To tighten a keyless drill chuck, the user turns its front sleeve with one hand and holds the back of the chuck still with the other. This part is what the second hand holds.

Taking the shoulder on the chuck's body as zero and measuring backward:
- The body's seat is 23.95 mm across and 16.5 mm long. It has a flat 7 mm wide, 11 mm from the axis, centred at 7.25 mm.
- The turning sleeve, 43 mm across, ends 0.6 mm ahead of zero and can move back 0.3 mm.
- Hand torque reaches 10 N m, with oily fingers.
- The whole chuck stays within 55 mm diameter, spins at 4,000 rpm, and must have nothing proud.
- It must come off for service.
- Damp workshop; 8,000 a year.

The only load is a hand's 10 N m, so an unhardened ring of 11SMnPb30 is enough. It turns, drills and taps quickly from tube, and is blackened and oiled against damp.

The ring is 46.5 mm across and 14.5 mm long, which leaves 2 mm of the seat showing behind. Its rim has a diamond knurl of 1.2 mm pitch for oily fingers, with 1 mm chamfers where the knurl ends. The bore is 24 mm, a slip fit on the seat.

One M6 hole, 7.25 mm from the front face, takes a set screw that bears on the flat, so the hold doesn't rest on friction alone. A 10 mm screw ends 21 mm from the axis, about 2 mm below the rim, so nothing stands out. Medium-strength thread lock keeps it from working loose at 4,000 rpm, and a key still undoes it for service.

The model, in CadQuery:

```python
"""Collar. Z runs backward along the axis; the body's shoulder, zero in the brief, is at Z = 87."""

import cadquery as cq
from math import cos, pi, radians, sin, tan

EDGE = 0.3
KNURL_PITCH, KNURL_ANGLE, KNURL_DEPTH = 1.2, 30, 0.35  # diamond knurl, rolled into the rim
COLLAR_D, COLLAR_Z, COLLAR_END, COLLAR_EDGE = 46.5, 87, 101.5, 1
SEAT_D = 24
SET_D = 6
SET_SINK = 7
SET_Z = (COLLAR_Z + COLLAR_END) / 2


def knurled(d, start, end):
    """A solid barrel with rows of diamonds raised on its diameter d, between two heights."""
    teeth, rows = round(pi * d / KNURL_PITCH), round((end - start) * tan(radians(KNURL_ANGLE)) / KNURL_PITCH)
    step = (end - start) / rows

    def node(i, j):  # tips and roots alternate both ways
        r, angle = d / 2 - KNURL_DEPTH * ((i + j) % 2), pi * i / teeth
        return cq.Vector(r * cos(angle), r * sin(angle), start + step * j / 2)

    flanks = [
        [node(i, j), node(i + a, j), node(i, j + b)]
        for j in range(2 * rows + 1)
        for i in range(j % 2, 2 * teeth, 2)
        for a in (1, -1)
        for b in (1, -1)
        if 0 <= j + b <= 2 * rows
    ]
    ends = [[node(i, j) for i in range(2 * teeth)] for j in (0, 2 * rows)]
    faces = [cq.Face.makeFromWires(cq.Wire.makePolygon(points, close=True)) for points in flanks + ends]
    return cq.Workplane(obj=cq.Solid.makeSolid(cq.Shell.makeShell(faces)))


# the plain, chamfered rim below the knurl; the one above is its mirror image
rim = (
    cq.Workplane("XZ")
    .polyline([
        (0, COLLAR_Z),
        (COLLAR_D / 2 - COLLAR_EDGE, COLLAR_Z),
        (COLLAR_D / 2, COLLAR_Z + COLLAR_EDGE),
        (0, COLLAR_Z + COLLAR_EDGE),
    ])
    .close()
    .revolve(360, (0, 0), (0, 1))
)

# the seat's bore, flared at both ends
seat = (
    cq.Workplane("XZ")
    .polyline([
        (0, COLLAR_Z),
        (SEAT_D / 2 + EDGE, COLLAR_Z),
        (SEAT_D / 2, COLLAR_Z + EDGE),
        (SEAT_D / 2, COLLAR_END - EDGE),
        (SEAT_D / 2 + EDGE, COLLAR_END),
        (0, COLLAR_END),
    ])
    .close()
    .revolve(360, (0, 0), (0, 1))
)

collar = (
    knurled(COLLAR_D, COLLAR_Z + COLLAR_EDGE, COLLAR_END - COLLAR_EDGE)
    .union(rim, clean=False)
    .union(rim.mirror("XY", (0, 0, SET_Z)), clean=False)
    .cut(seat, clean=False)
)

result = (
    collar
    .copyWorkplane(cq.Workplane("XZ", origin=(0, -COLLAR_D / 2, SET_Z)))
    .pushPoints([(0, 0)])
    .cskHole(SET_D, SET_SINK, 90, depth=COLLAR_D / 2)
)
```
